The middle finger of a robot hand needs a light outer body for its end segment. Measure from the middle joint's axis, x to the tip and y to the palm. Inside sits a metal tang, 6 mm wide, that ends at x 15 in a full round nose between y -3.8 and 1.2; the body is pushed on over it from the front and must stop at a definite depth. The ears of the segment behind reach 4.2 mm round the joint axis and swing through about 90° toward the palm. Between the ears sit that segment's two metal plates, 8.6 mm over both, and on the back its shell ends at x -3. A rubber pad 1 mm thick will cover the palm side and wrap the last 20 mm all round; its tip lies at x 49.5. With the pad the finger may be 16 mm wide. The pad takes 10 N in a grip and 78 N when someone leans on it. Indoors; 1,000 a year.

The shape is a closed, curved skin with a deep socket, and 1,000 a year carries a mould, so it is PC-ABS. The socket and the notch for the ears open the same way, toward the joint, and one core draws both. The notch has a radius of about 4.5 mm, set 0.3 mm off the axis toward the tip and the back, and clears the ears by at least 0.4 mm.

The socket narrows from 6.5 mm to 6.2 mm at x 15, then steps in to 4.8 mm. The tang's nose stops on those two shoulders, 0.6 mm on each side, and glue holds it.

Where the pad lies, the skin is set back 1 mm, so rubber and plastic finish flush. The plastic ends in a blunt nose at x 46, under the rubber. A cored hole from side to side lightens the nose and avoids a thick lump that would sink; the pad hides it.

The part in CadQuery (millimetres):

```python
"""Long distal shell."""

import math
import cadquery as cq

DRAFT = math.tan(math.radians(1.5))
PROXIMAL_L = 32
TONGUE_W = 6
BONE_W = 8.6
PLAY = 0.1
EAR_R = 4.2
PROXIMAL_HOOD = 29
DISTAL_ROOT = [(-4, -9, 5, 14.4, 3.2, 3.2), (9, -7.9, 5.3, 13.4, 3, 2.8)]
DISTAL_TIP = [(-25, -6.4, 4.4, 12.4, 3, 2.7), (-16, -4.6, 6.2, 12.5, 3, 2.5), (-8, -2.5, 7, 12, 3, 2.4), (-3.5, -1.2, 6.2, 10.4, 2.8, 2.3),
              (-1, 0.1, 4.7, 7.2, 2.4, 2.2), (0, 1.8, 3, 2.4, 2, 2)]  # x from the tip
CAP_L = 20
TANG_L = 15
TANG_SHOULDER = 0.6
RUBBER_T = 0.9


def xy(point):
    return point.real, point.imag


def belt(*wheels):
    """The profile of a belt round circles (centre, radius), given anticlockwise."""
    spans = []
    for (a, ra), (b, rb) in zip(wheels, wheels[1:] + wheels[:1]):
        turn = -math.acos((ra - rb) / abs(b - a))
        out = (b - a) / abs(b - a) * complex(math.cos(turn), math.sin(turn))
        spans.append((a + ra * out, b + rb * out))
    profile = cq.Workplane("XY").moveTo(*xy(spans[0][0]))
    for (_, end), (onward, _) in zip(spans, spans[1:] + spans[:1]):
        profile = profile.lineTo(*xy(end)).tangentArcPoint(xy(onward), relative=False)
    return profile.close()


def outline(corners):
    """The face inside corners (x, y, radius)."""
    sketch = cq.Sketch().polygon([corner[:2] for corner in corners + corners[:1]])
    for x, y, radius in corners:
        if radius:
            sketch = sketch.vertices(cq.selectors.NearestToPointSelector((x, y, 0))).fillet(radius).reset()
    return sketch


def across(sketch, width):
    return cq.Workplane("XY", origin=(0, 0, -width / 2)).placeSketch(sketch).extrude(width)


def section(x, y0, y1, z0, z1, n0, n1, mid, count=16):
    """A superellipse across x, in two halves that lean in from the parting by the draft."""
    centre, half = (z0 + z1) / 2, (z1 - z0) / 2

    def point(turn):
        c, s = round(math.cos(turn), 12), round(math.sin(turn), 12)
        high, n = (y1 - mid, n1) if c > 0 else (y0 - mid, n0)
        u, v = abs(c) ** (2 / n), abs(s) ** (2 / n)
        u *= 1 - DRAFT * half * v / abs(high)
        return cq.Vector(x, mid + high * u, centre + math.copysign(half * v, s))

    edges = []
    for start in (0, 1):
        fine = [point(math.pi * (start + (1 - math.cos(math.pi * k / 400)) / 2)) for k in range(401)]
        run = [0]
        for a, b in zip(fine, fine[1:]):
            run.append(run[-1] + (b - a).Length)
        step = run[-1] / count
        points = [fine[0]]
        for k in range(1, count):
            s = k * step
            i = next(i for i in range(400) if run[i + 1] > s)
            points.append(fine[i] + (fine[i + 1] - fine[i]) * ((s - run[i]) / (run[i + 1] - run[i])))
        points.append(fine[-1])
        ways = [(fine[1] - fine[0]).normalized() * step, (fine[-1] - fine[-2]).normalized() * step]
        edges.append(cq.Edge.makeSpline(points, tangents=ways, parameters=list(range(count + 1)), scale=False))
    return cq.Wire.assembleEdges(edges)


def even(rows, count):
    """Rows at even steps, on curves that pass through the given ones and never overshoot them."""
    steps = [math.hypot(b[0] - a[0], max(abs(v - u) for u, v in zip(a[1:5], b[1:5]))) for a, b in zip(rows, rows[1:])]
    rates = [[(v - u) / h for u, v in zip(a, b)] for a, b, h in zip(rows, rows[1:], steps)]
    slopes = [rates[0], *([2 * p * q / (p + q) if p * q > 0 else 0 for p, q in zip(a, b)] for a, b in zip(rates, rates[1:])), rates[-1]]
    out = []
    for i in range(count):
        s, k = i * sum(steps) / (count - 1), 0
        while k < len(steps) - 1 and s > steps[k]:
            s, k = s - steps[k], k + 1
        t, h = s / steps[k], steps[k]
        out.append([(1 + 2 * t) * (1 - t) ** 2 * a + t * (1 - t) ** 2 * h * p + t * t * (3 - 2 * t) * b + t * t * (t - 1) * h * q
                    for a, b, p, q in zip(rows[k], rows[k + 1], slopes[k], slopes[k + 1])])
    return out


def inset(rows, wall):
    """The rows one wall further in (further out, if negative)."""
    out = []
    for k, row in enumerate(rows):
        a, b = rows[max(k - 1, 0)], rows[min(k + 1, len(rows) - 1)]
        sizes = [row[i] + wall * math.hypot(1, (b[i] - a[i]) / (b[0] - a[0])) * (1 if i % 2 else -1) for i in range(1, 5)]
        out.append((row[0], *sizes, *row[5:]))
    return out


def digit(rows):
    return [(x, y0, y1, -width / 2, width / 2, n0, n1, (y0 + y1) / 2) for x, y0, y1, width, n0, n1 in rows]


def skin(rows, count=18):
    return cq.Solid.makeLoft([section(*row) for row in even(rows, count)])


def channel(*stations):
    """The cored room for a bone: at each x its low crest, low corner, high corner, high crest, width and width of the crests."""
    wires = []
    for x, low, y0, y1, high, width, crest in stations:
        half = [(low, crest / 2), (y0, width / 2), (y1, width / 2), (high, crest / 2)]
        points = [(x, y, -z) for y, z in half] + [(x, y, z) for y, z in half[::-1]]
        wires.append(cq.Wire.makePolygon([cq.Vector(*point) for point in points], close=True))
    return cq.Solid.makeLoft(wires, ruled=True)


def rubber_bed(edge, rows):
    """All that lies inside a pad's edge, seen from the side, and outside the shell under the pad."""
    return across(outline(edge), 30).cut(skin(rows))


def distal_rows(length):
    return digit(DISTAL_ROOT + [(length + x, *rest) for x, *rest in DISTAL_TIP])


def distal_core_rows(length):
    """The shell under the tip pad, which ends in a blunt nose."""
    return inset(distal_rows(length)[:-2], RUBBER_T + 0.1)


def tip_bed(length):
    cap = length - CAP_L
    return rubber_bed([(2.6, 12, 0), (11, -2.2, 7), (cap - 1, -2.2, 1.5), (cap + 1.5, -12, 0), (60, -12, 0), (60, 12, 0)], distal_core_rows(length))


def distal_core(length):
    """The notch for the ears and the socket for the bone, drawn out together at the root. The tang's nose stops on two shoulders."""
    floor, throat = (TANG_L, -4.4, -3.7, 1, 1.6), TONGUE_W - 2 * TANG_SHOULDER
    width, notch = BONE_W + 2 * PLAY, EAR_R + 0.35
    back = PROXIMAL_HOOD - PROXIMAL_L + 0.3
    root = cq.Workplane("XY", origin=(-9, -14, 0)).box(back + 1.6 + 9, 14, width - 1, centered=(False, False, True))
    return (
        across(outline([(-9, -14, 0), (back, -14, 0), (back, -notch - 0.15, 0), (notch, -notch + 0.05, notch - 0.1),
                        (notch + 0.5, 12, 0), (-9, 12, 0)]), 24)
        .union(root)
        .union(channel((-9, -7.3, -6.2, 3.9, 4.2, width + 0.3, 4.4), (notch - 0.8, -6.4, -5.1, 3, 3.4, width, 4)))
        .union(channel((0, -6.2, -5.1, 3, 3.4, TONGUE_W + 0.54, 3.6), (*floor, TONGUE_W + 2 * PLAY, 3.2)))
        .union(channel((*floor, throat, 3.2), (length - 17, -2.2, -1.6, 0.5, 1.2, throat - 0.35, 2.6)))
    )


length = 49.5

# cores out the nose, under the tip pad
nose_core = belt((complex(length - 14.2, 1.5), 1.6), (complex(length - 8, 2.3), 1.4)).extrude(7, taper=-1.5)

shell = (
    cq.Workplane(obj=skin(distal_rows(length), count=28))
    .cut(tip_bed(length))
    .cut(distal_core(length))
    .cut(nose_core)
    .cut(nose_core.mirror("XY"))
)

result = shell
```
